Each side brush of a floor robot turns on a belt pulley that needs an upper bearing and something to keep its belt on. From the centre of the pulley's top face, the pulley is 14 mm across with a 3 mm hole down its axis, and a 1.5 mm round belt runs 2.2 mm below the face and leaves toward −x. The base offers two bosses at y = ±12.5, 4.8 mm across, ending 16 mm below the face, each with a pilot hole for a 2.2 mm thread-forming screw. The belt pulls with roughly 5 N at 175 rpm, in grease and some dust. It must come off for a new belt; two per robot make 400,000 a year.

The belt's pull would tilt the pulley if it were held only from below. A journal of 2.76 mm therefore reaches 4.4 mm down from the cover into the pulley's hole, past the belt's middle plane. With 5 N on a 2.5 mm lever its root sees about 6 MPa, well within ABS.

A 1.6 mm plate bridges the pulley with 0.3 mm of play. Two hollow legs, 7.4 mm at the foot, socket 1.5 mm over the bosses, which locates the journal before the screws go in. The screws sit deep in the legs, so short ones do.

On the side away from −x, a curved wall spans 110° at 0.8 mm from the pulley's rim. The 1.5 mm belt can't pass that gap. Everything hangs from the plate and draws one way, so the mould has no side cores.

The part in CadQuery (millimetres):

```python
"""Brush cover. Bridges a side brush's pulley, and is its upper bearing. z counts up from the floor; the pulley's top face lies at z = 33.9, centred on the z axis."""

import math
import cadquery as cq

WALL, THIN, RIB = 2, 1.6, 1.2  # outer walls, inner housings, ribs
DRAFT = 1  # degrees on walls and bosses
LEAD_IN = 0.3
BOSS_D = 4.8
SCREW_HOLE = 2.5
BOSS_H, LEG_D, LEG_SOCKET, LEG_PLAY = 6, 7.4, 1.5, 0.15  # the inner housings stand on hollow legs, whose sockets fit over short bosses of the base
PULLEY_W = 4.4
BRUSH_PULLEY = 12
PULLEY_Z = 29.5
RECESS_Z = 9.9
JOURNAL_CORE = 3
BRIDGE_SPAN = 25
BRIDGE_Z, BRIDGE_FOOT_Z = PULLEY_Z + PULLEY_W + 0.3, RECESS_Z + WALL + BOSS_H


def lean(height, angle=DRAFT):
    """What a drafted wall moves sideways over that height."""
    return abs(height) * math.tan(math.radians(angle))


def spun(points, arc=360):
    """A section (radius, height) turned about z."""
    return cq.Workplane("XZ").polyline(points).close().revolve(arc, (0, 0, 0), (0, 1, 0))


def post(d, z0, z1, draft=DRAFT):
    """Rooted at z0, with diameter d at its free end z1."""
    return spun([(0, z0), (d / 2 + lean(z1 - z0, draft), z0), (d / 2, z1), (0, z1)])


def leg_hollows(seat, top, room=LEG_D - 2 * RIB):
    """In a leg that stands on a boss: the well of its screw, the screw's hole, and the socket."""
    mouth, shelf = seat - LEG_SOCKET, seat + THIN
    socket_r = (BOSS_D + LEG_PLAY) / 2
    mouth_r = socket_r + lean(LEG_SOCKET)
    return spun([
        (0, mouth),
        (mouth_r + LEAD_IN, mouth),
        (mouth_r, mouth + LEAD_IN),
        (socket_r, seat),
        (SCREW_HOLE / 2, seat),
        (SCREW_HOLE / 2, shelf),
        (room / 2, shelf),
        (room / 2 + lean(top - shelf), top),
        (0, top),
    ])


BRIDGE_EARS = [(0, -BRIDGE_SPAN / 2), (0, BRIDGE_SPAN / 2)]

r = BRUSH_PULLEY / 2 + 1.8
plate = cq.Workplane("XY", origin=(0, 0, BRIDGE_Z))
cover = plate.circle(r + RIB + 0.4).extrude(THIN)
cover = cover.union(plate.slot2D(BRIDGE_SPAN + LEG_D + 1, LEG_D + 1, 90).extrude(THIN))

# keeps the belt in its groove
guard = spun([(r, BRIDGE_Z), (r + RIB, BRIDGE_Z), (r + RIB - 0.05, BRIDGE_Z - 3), (r + 0.05, BRIDGE_Z - 3)], 110)
cover = cover.union(guard.rotate((0, 0, 0), (0, 0, 1), -55))

# the pulley's upper journal
cover = cover.union(spun([
    (0, BRIDGE_Z),
    (JOURNAL_CORE / 2 - 0.12, BRIDGE_Z),
    (JOURNAL_CORE / 2 - 0.17, BRIDGE_Z - 4),
    (JOURNAL_CORE / 2 - 0.5, BRIDGE_Z - 4.4),
    (0, BRIDGE_Z - 4.4),
]))

leg = post(LEG_D, BRIDGE_Z, BRIDGE_FOOT_Z - LEG_SOCKET)
hollows = leg_hollows(BRIDGE_FOOT_Z, BRIDGE_Z + THIN)
for x, y in BRIDGE_EARS:
    cover = cover.union(leg.translate((x, y, 0))).cut(hollows.translate((x, y, 0)))

result = cover
```
